This is the upright skin of the left rear door on a glass-lifting vehicle, which covers the controls and swings open by 120 degrees. Positions are given behind the front axle, out from the centre line and up from the ground. The skin's inner face runs 366 mm out, from a fixed panel that ends 790 mm back to a knee at 1,025 mm, then tapers in at 14.6 degrees to 1,343 mm back, and turns across to a dashboard that ends 105 mm out. Below it lie a ledge at 434 mm, back to 1,005 mm, and then a platform at 579 mm. A top panel joins it at 697 mm. Two hinges take M4 screws 805.5 mm back, 12 mm above and below heights of 496 and 661 mm. The whole door weighs about 4 kg. 60 a year, outdoors.

The skin follows three flat faces, so one blank with two bends makes it: 14.6 degrees at the knee and about 75 degrees at the rear corner. I use 2 mm DC01, which folds cleanly to a 3 mm inside radius. The two bends stiffen the sheet, and the top panel welded along the upper edge closes the shape.

The lower edge steps with what lies under it. It stands 3 mm above the platform at the rear and 3 mm above the ledge in front. The hinge end and the dashboard end also keep 3 mm, so the door swings without rubbing. The two lowest corners are rounded to 8 mm, because they stand out at knee height when the door is open.

Four 4.5 mm holes take the hinge screws. With the door's weight about 0.32 m from the hinges, these 165 mm apart, the upper one is pulled with only 76 N. The skin is powder coated after welding.

The part in CadQuery (millimetres):

```python
"""Left door side."""

import math
import cadquery as cq

SIDES = (-1, 1)  # right, left
CLEAR = {3: 3.4, 4: 4.5, 5: 5.5, 6: 6.6, 8: 9, 10: 11, 12: 13.5}  # clearance holes, ISO 273
BEND = 1.5  # inside bend radius over thickness
HALF = 385
SKIN = 4
INSIDE = HALF - SKIN
BOX_REAR = -1005
BOX_Z = 434
DOOR_X = -790
DECK_Z = 736
PLATFORM_Z = 579
TAIL_CORNER = (-1567, 235)
TAPER = math.atan2(INSIDE - TAIL_CORNER[1], BOX_REAR - TAIL_CORNER[0])
COVER_T = 2
COVER_OUT, CHAMFER = 368, 39
COVER_IN = COVER_OUT - COVER_T
CREASE_Z = DECK_Z - CHAMFER
DOOR_GAP = 3
DOOR_KNEE_X = -1025
DOOR_REAR = -1343
DASH_HALF = 105
HINGE_ZS = (496, 661)
HINGE_HOLES = (14, 12)
HINGE_X = DOOR_X - DOOR_GAP / 2


def hinge_screws(leaf):
    """Where a hinge's screws meet the outer face of the side panel (leaf 1) or of the door (leaf -1), as x and z."""
    return [(HINGE_X + leaf * HINGE_HOLES[0], z + s * HINGE_HOLES[1]) for z in HINGE_ZS for s in SIDES]


def door_line(out):
    """The door's plan from its hinge to the dash, at the crease, so far out from the inner face."""
    knee_x, rear = DOOR_KNEE_X - out * math.tan(TAPER / 2), DOOR_REAR - out
    y = COVER_IN + out
    return [(DOOR_X - DOOR_GAP, y), (knee_x, y), (rear, y - (knee_x - rear) * math.tan(TAPER)), (rear, DASH_HALF + DOOR_GAP)]


def bend_edges(line, z):
    """The upright edges at the knee and the rear corner of a door line."""
    knee, corner = line[1:3]
    return cq.selectors.NearestToPointSelector((*knee, z)) + cq.selectors.NearestToPointSelector((*corner, z))


inner, outer = door_line(0), door_line(COVER_T)
front, sill, low, step = inner[0][0], PLATFORM_Z + DOOR_GAP, BOX_Z + DOOR_GAP, BOX_REAR + DOOR_GAP
middle = (sill + CREASE_Z) / 2
radius = BEND * COVER_T

# bent sheet above the sill
door = (
    cq.Workplane("XY", origin=(0, 0, sill))
    .polyline(inner + outer[::-1])
    .close()
    .extrude(CREASE_Z - sill)
    .edges(bend_edges(inner, middle))
    .fillet(radius)
    .edges(bend_edges(outer, middle))
    .fillet(radius + COVER_T)
)

# flat panel below the sill, in front of the step
panel = cq.Workplane("XY", origin=(step, COVER_IN, low)).box(front - step, COVER_T, sill - low, centered=False)
door = door.union(panel).edges("|Y").edges("<Z").fillet(8)

# hinge screws
screws = (
    cq.Workplane("XZ", origin=(0, COVER_OUT, 0))
    .pushPoints(hinge_screws(-1))
    .circle(CLEAR[4] / 2)
    .extrude(COVER_T)
)
result = door.cut(screws)
```
